A toy quadcopter stands on two of these, one to each side, 200,000 a year. Measure from the craft's centre on the flat underside of its belly, x sideways and y forward. The belly has screw pilots of 1.1 mm at x = 26.5, y = ±25.8 mm, and 2.2 mm locating holes, right through its 0.9 mm wall, at x = 26.5, y = ±22.3 mm. The ground is to be 47 mm below. A camera and its lead hang between the skids, out to x = 23 mm and down 22 mm. Seen from above, the skid should hide under the hull, so that it stays out of the propellers' wash: the hull reaches x = 35 mm at y = 0 and spreads into arms at 45°, about 27 mm wide. The stance should be as wide as that allows. A one-sided landing on grass puts 10 N on each foot.

Landings call for something that flexes, so the skid is a polypropylene hoop, moulded in one piece. Its legs start at y = ±30 mm and lean out toward ±47 mm at the ground. The hoop also bows: it stays close to the hull at mid-length and splays under the arms, which puts the feet about 87 mm apart, middle to middle, without leaving the hull's outline. The bar between the feet arches up, so the craft rests on four spots.

The section is a channel 4 mm wide with 0.9 mm walls, open toward the camera. It is 6 mm deep at the belly, where the leg bends most, and 3.6 mm at the foot. Three thin ribs keep the channel from spreading.

At each end a pad, 13 x 7.6 mm and 2 mm thick, lies against the belly. A 2 mm peg beside the screw hole stops it from turning, so each pad needs only one screw.

CAD program (CadQuery, mm):

```python
"""Skid. x and y are as in the brief; z = 0 is the seam between the hull's two shells, 15 mm above the belly's underside."""

import math
import cadquery as cq

SEAM = 62  # height of the seam above the floor
WALL = 0.9
LEAST_DRAFT = 0.6
BELLY = -15
CLEAR_D = 1.7
SKID_PATH = [(29, BELLY + 3), (47, 2 - SEAM), (22, 2 - SEAM), (0, 8.5 - SEAM)]  # y, z of the hoop's middle line
SKID_BOW = [(0, 7), (22, 13), (36, 21), (50, 24.5), (66, 25)]  # y, and how far the hoop has splayed at the floor
SKID_WIDTH, SKID_DEPTH, SKID_FOOT_DEPTH, SKID_BACK = 4, 6, 3.6, 1.15  # the channel is deepest at the belly, and its back thickest at the foot
SKID_X, SKID_BEND, SKID_RIBS = 23.3, 8, (-24, 0, 24)
SKID_SCREW_X, SKID_SCREW_Y, SKID_PEG_Y, SKID_PEG_D = 26.5, 25.8, 22.3, 2
SKID_PAD_Y, SKID_PAD_LENGTH, SKID_PAD_WIDTH, SKID_PAD = 26.9, 13, 7.6, 2


def above(z):
    """A level workplane at height z."""
    return cq.Workplane("XY", origin=(0, 0, z))


def both_sides(points):
    return [(x, side * y) for x, y in points for side in (1, -1)]


def skid_inboard(out=0, out_at_floor=0):
    """All that lies inboard of the skid's open face, or of a face so far outside that at the belly and at the floor."""
    bow, sections = [(-y, x) for y, x in SKID_BOW[:0:-1]] + SKID_BOW, []
    for share in (-0.4, 1.4):
        points = [(SKID_X + out + share * (x + out_at_floor - out), y) for y, x in bow]
        sections.append(
            above(BELLY - share * (SEAM + BELLY))
            .spline(points, parameters=[y for y, _ in bow])
            .lineTo(0, points[-1][1])
            .lineTo(0, points[0][1])
            .close()
            .val()
        )
    return cq.Workplane(obj=cq.Solid.makeLoft(sections, True))


def hoop(width, reach=18):
    """The hoop as seen from the side, drawn out across the craft with draft; it has this width where it meets the floor."""
    middle, lean = SKID_X + SKID_BOW[1][1], math.tan(math.radians(LEAST_DRAFT))
    points = [cq.Vector(y, z) for y, z in SKID_PATH + [(-y, z) for y, z in SKID_PATH[-2::-1]]]
    path = cq.Workplane("YZ", origin=(middle, 0, 0)).moveTo(points[0].x, points[0].y)
    for before, corner, after in zip(points, points[1:], points[2:]):
        radius = SKID_BEND if abs(corner.x) > 40 else 4 * SKID_BEND
        come, go = (corner - before).normalized(), (after - corner).normalized()
        setback = radius * math.tan(come.getAngle(go) / 2)
        start, end = corner - come * setback, corner + go * setback
        path = path.lineTo(start.x, start.y).tangentArcPoint((end.x, end.y), relative=False)
    wire = path.lineTo(points[-1].x, points[-1].y).wire().val()
    sections = [wire.offset2D(width / 2 - x * lean)[0].moved(cq.Location((x, 0, 0))) for x in (-reach, reach)]
    return cq.Workplane(obj=cq.Solid.makeLoft(sections, True))


def skid_channel():
    """The hollow of the hoop, open inboard."""
    return hoop(SKID_WIDTH - 2 * WALL).intersect(skid_inboard(SKID_DEPTH - WALL, SKID_FOOT_DEPTH - SKID_BACK))


back = skid_inboard(SKID_DEPTH, SKID_FOOT_DEPTH)
ribs = above(-SEAM).pushPoints([(0, y) for y in SKID_RIBS]).box(4 * SKID_X, 0.8, 30)
channel = skid_channel().cut(ribs)

pads = (
    cq.Workplane("YZ", origin=(SKID_X - 0.5, 0, 0))
    .pushPoints([(SKID_PAD_Y, BELLY), (-SKID_PAD_Y, BELLY)])
    .rect(SKID_PAD_LENGTH, 2 * SKID_PAD + 0.06)
    .extrude(SKID_PAD_WIDTH + 0.5, taper=LEAST_DRAFT)
)
pegs = (
    above(BELLY)
    .pushPoints(both_sides([(SKID_SCREW_X, SKID_PEG_Y)]))
    .circle(SKID_PEG_D / 2)
    .extrude(1.4)
)
skid = (
    hoop(SKID_WIDTH)
    .intersect(back)
    .edges(">X")  # the fillet runs on round the whole outer face
    .fillet(1)
    .cut(channel)
    .union(pads)
    .cut(skid_inboard())
    .cut(above(BELLY).box(200, 200, 50, centered=(True, True, False)))
    .union(pegs)
    .edges(">Z")
    .chamfer(0.3)
    .copyWorkplane(above(BELLY))
    .pushPoints(both_sides([(SKID_SCREW_X, SKID_SCREW_Y)]))
    .hole(CLEAR_D, SKID_PAD + 0.1)
)

result = skid
```
